- Job: hold the outer ring of a motor's front bearing in its seat against thrust toward the motor's inside.
- Bearing: 17 × 35 × 10, sealed. Its outer ring runs from 29.2 to 35 mm diameter, and its face stands 0.2 mm proud of the hub round it.
- Hub: four M3 threads on a 45 mm circle, 90 degrees apart, for M3 × 8 screws.
- A 21 mm shaft collar turns through the middle at up to 4,500 rpm.
- The winding head starts 12 mm behind the bearing's face; screw heads must stay clear of it.
- Thrust: 205 N at peak, reversing.
- Surroundings: closed motor, about 100 °C, no oil.
- Needed: 3,000 a year.

205 N over four screws is 51 N each, so a flat plate does the job. I laser-cut it from 2 mm DC01 and zinc-plate it whole, cut edges included.

The bore is 30 mm. That covers 2.5 mm of the outer ring all round, stays off the seal inside 29.2 mm, and leaves 4.5 mm to the turning collar.

The body is a 43 mm disc with four round ears, 9 mm across, on the screw circle. Each ear keeps 2.8 mm of steel round its 3.4 mm hole, and 2 mm fillets blend the ears into the disc. A full disc that reached as far would be 54 mm across for no gain.

The plate stays flat as cut. The ring's 0.2 mm of height does the clamping: the screws draw the ears down toward the hub, and the plate presses on the ring like a spring.

The model, in build123d:

```python
"""Bearing clamp plate."""

from build123d import *

PLATE_T, PLATE_OD, PLATE_ID = 2, 43, 30
PLATE_EAR = 9
PLATE_PCD = 45
M3_HOLE = 3.4

with BuildPart() as plate:
    with BuildSketch() as flat:
        Circle(PLATE_OD / 2)
        with PolarLocations(PLATE_PCD / 2, 4):
            Circle(PLATE_EAR / 2)
        fillet(flat.vertices(), PLATE_T)
        Circle(PLATE_ID / 2, mode=Mode.SUBTRACT)
        with PolarLocations(PLATE_PCD / 2, 4):
            Circle(M3_HOLE / 2, mode=Mode.SUBTRACT)
    extrude(amount=PLATE_T)

result = plate.part
```
